Frame of a small wheeled research particle that latches to its neighbours. Datum: centre of the underside, wheel toward −y.
- Nine pins at 40°, one toward −y, 6 mm high: heads 2.3 × 1.6 mm, tips at radius 18, stems 1.2 mm.
- Midway between pins, stay inside radius 9.5.
- A soft latch ring is bonded on from above: feet beside the stems at radius 10.4 to 11.8, keys through them 2 mm deep to 11.6, tails 0.6 mm deep to 13.6.
- A removable drive unit stands at z 5.2: 13 mm wide from y −6.3 to −0.9, 6 to y 2.9, 8.2 to y 7.3. From z 8.9 the 6 mm part widens at 45° to 9.8. Its M1.6 × 8 cross screw is at y 1, z 7.5.
- Motor 6 mm, axis z 3.15, y −2.7 to 7.3, its leads rising behind it to y 8.1; tyre 10.7 mm, y −6.2 to −3.
- 8 N inward on a pin; 28 N/mm between neighbouring stems.
- Softens on a 70 °C plate.

The frame must be stiff cold and soft at 70 °C. PLA does both, since it softens at about 60 °C. I print it flat and solid, so that the beads run along the pins.

The wheel well and motor pocket form the core. Ribs of 0.4 mm round the well and gussets of up to 3.6 mm beside the pocket keep the stems from spreading; they rise at 45° and need no support. The front wall, 1 mm thick, takes the pin's 8 N at (8 × 12 / 4) / (6 × 1² / 6) = 24 MPa, about half of what PLA bears.

The side walls are hollowed to a 12 mm circle, which leaves the tyre about 0.6 mm. The pocket is 6.4 mm wide, 0.2 mm clear of the motor all round.

The drive unit stands in a seat 0.8 mm deep with 0.2 mm play a side. Two lugs take its screw in 1.8 mm holes, set so that the screw lies against their tops and can't lift. Slots 2.2 mm deep take the ring's keys.

The model, in CadQuery:

```python
"""Star."""

import math
import cadquery as cq

PINS = 9
PITCH = 360 / PINS
FIRST_PIN = -90
STAR_R = 18
RING_H = 6
HEAD_L, HEAD_W = 1.6, 2.3
HEAD_R = STAR_R - HEAD_L / 2
STEM_W = 1.2
ROOT_W, ROOT_R = 1.8, 10.2
WALL, POCKET_WALL = 1, 0.9
WELL_W, WELL_FRONT, WELL_REAR = 11.4, -6.7, -1.9
WELL_D = 12  # the room round the tyre, inside the well's side walls
POCKET_REAR = 8.1
WINDOW_W = 5
RIB, GUSSET = 0.4, 3.6  # how far they stand out from the walls
SEAT_H = 0.8  # depth of the holder's seat
LUG_L, LUG_H = 3.4, 3.1  # lugs for the module's screw
SCREW_D = 1.6
SCREW_Z = 1.5
SCREW_HOLE = 1.8
LEAD_IN = 0.3
BOND = 0.1  # glue line
PLAY = 0.4  # across a printed seat
KEY_R, KEY_H = 11.6, 2
TAIL_R, TAIL_H = 13.6, 0.6
BLEND = 0.25
TYRE_D, TYRE_W = 10.5, 3.2
WHEEL_FRONT = -6.2
TILT = 6
MOTOR_D = 6
HOLDER_REAR = 7.3
ARCH_W = 13
ARCH_REAR = WELL_REAR + WALL


def sin(angle):
    return math.sin(math.radians(angle))


def cos(angle):
    return math.cos(math.radians(angle))


def tan(angle):
    return math.tan(math.radians(angle))


HEEL_PIN = 90 - PITCH / 2
HEEL_Y = HEAD_R * sin(HEEL_PIN) + math.hypot(HEAD_L / 2 * sin(HEEL_PIN), HEAD_W / 2 * cos(HEEL_PIN))
WHEEL_REAR = WHEEL_FRONT + TYRE_W
AXLE_Z = TYRE_D / 2 - (HEEL_Y - WHEEL_REAR) * tan(TILT)
POCKET_W = MOTOR_D + PLAY
FRAME_W = POCKET_W + 2 * POCKET_WALL
SCREW_Y = ARCH_REAR + PLAY / 2 + LUG_L / 2


def across(y):
    """The plane square to the motor's axis at y: x to the right, z up; it extrudes toward the wheel."""
    return cq.Workplane("XZ", origin=(0, y, 0))


def buttress(wall, reach):
    """The corners of a rib's section outside a wall: up from the underside at 45 degrees, then upright to the level of the seat."""
    return [(wall, 0), (wall + reach, reach), (wall + reach, RING_H - SEAT_H), (wall, RING_H - SEAT_H)]


outline = (
    cq.Sketch()
    .parray(ROOT_R / 2, FIRST_PIN, 360, PINS)
    .rect(ROOT_R, ROOT_W)
    .reset()
    .parray(HEAD_R / 2, FIRST_PIN, 360, PINS)
    .rect(HEAD_R, STEM_W)
    .reset()
    .parray(HEAD_R, FIRST_PIN, 360, PINS)
    .ellipse(HEAD_L / 2, HEAD_W / 2)
    .reset()
    .push([(0, (WELL_FRONT + WELL_REAR) / 2)])
    .rect(WELL_W + 2 * WALL, WELL_REAR - WELL_FRONT + 2 * WALL)
    .reset()
    .push([(0, (WELL_REAR + POCKET_REAR + POCKET_WALL) / 2)])
    .rect(FRAME_W, POCKET_REAR - WELL_REAR + POCKET_WALL)
    .reset()
    .push([(0, (WELL_FRONT + WELL_REAR) / 2)])
    .rect(WELL_W, WELL_REAR - WELL_FRONT, mode="s")
    .reset()
    .clean()
)
star = cq.Workplane("XY").placeSketch(outline).extrude(RING_H)

# Ribs round the well and gussets along the pocket keep the pins from spreading, so that a shut clip stays shut
front_rib = (
    cq.Workplane(cq.Plane(origin=(0, 0, 0), xDir=(0, -1, 0), normal=(-1, 0, 0)))
    .polyline(buttress(WALL - WELL_FRONT, RIB))
    .close()
    .extrude(WELL_W / 2, both=True)
)
side_rib = (
    across(WELL_REAR + WALL / 2)
    .polyline(buttress(WELL_W / 2 + WALL, RIB))
    .close()
    .extrude(WELL_REAR - WELL_FRONT + WALL)
)
gusset = (
    across(ARCH_REAR)
    .polyline(buttress(FRAME_W / 2, GUSSET))
    .close()
    .workplane(offset=ARCH_REAR - POCKET_REAR)
    .polyline(buttress(FRAME_W / 2, RIB))
    .close()
    .loft(ruled=True)
)
star = star.union(front_rib)
for rib in (side_rib, gusset):
    star = star.union(rib).union(rib.mirror("YZ"))

# The well's side walls are hollowed, so that the tyre runs free wherever the module lies in its seat
star = star.cut(across(WELL_REAR).center(0, AXLE_Z).circle(WELL_D / 2).extrude(WELL_REAR - WELL_FRONT))

# Motor pocket, open to the floor; it clears the motor all round
pocket = (
    cq.Sketch()
    .push([(0, AXLE_Z / 2)])
    .rect(WINDOW_W, AXLE_Z)
    .reset()
    .push([(0, AXLE_Z)])
    .circle(POCKET_W / 2)
    .reset()
    .push([(0, AXLE_Z + RING_H / 2)])
    .rect(POCKET_W, RING_H)
    .reset()
    .clean()
)
star = star.cut(across(POCKET_REAR).placeSketch(pocket).extrude(POCKET_REAR - WELL_REAR))

for reach, depth in ((TAIL_R, TAIL_H), (KEY_R, KEY_H + PLAY / 2)):
    star = star.cut(
        cq.Workplane("XY", origin=(0, 0, RING_H))
        .polarArray((ROOT_R + reach + BOND) / 2, FIRST_PIN, 360, PINS)
        .rect(reach + BOND - ROOT_R, ROOT_W)
        .extrude(-depth)
    )
star = (
    star.edges()
    .filter(
        lambda e: abs(e.Center().z - (RING_H - KEY_H - PLAY / 2)) < 1e-3
        and abs(e.Length() - (KEY_R + BOND - ROOT_R)) < 1e-3
    )
    .chamfer(BLEND)
)

# Seat for the holder's arch and foot
for width, rear in ((ARCH_W, ARCH_REAR), (FRAME_W, HOLDER_REAR)):
    star = star.cut(
        cq.Workplane("XY", origin=(0, WELL_FRONT, RING_H - SEAT_H)).box(
            width + PLAY, rear + PLAY / 2 - WELL_FRONT, SEAT_H, centered=(True, False, False)
        )
    )

# Lugs: the holder's column goes in between them, and its screw lies against the top of both holes
lug = (
    across(SCREW_Y)
    .moveTo(POCKET_W / 2, RING_H - SEAT_H)
    .lineTo(FRAME_W / 2, RING_H - SEAT_H)
    .lineTo(FRAME_W / 2, RING_H + LUG_H)
    .lineTo(POCKET_W / 2 + LEAD_IN, RING_H + LUG_H)
    .lineTo(POCKET_W / 2, RING_H + LUG_H - LEAD_IN)
    .close()
    .extrude(LUG_L / 2, both=True)
)
star = star.union(lug).union(lug.mirror("YZ"))
star = star.cut(
    cq.Workplane("YZ")
    .center(SCREW_Y, RING_H + SCREW_Z - (SCREW_HOLE - SCREW_D) / 2)
    .circle(SCREW_HOLE / 2)
    .extrude(FRAME_W / 2, both=True)
)

result = star
```
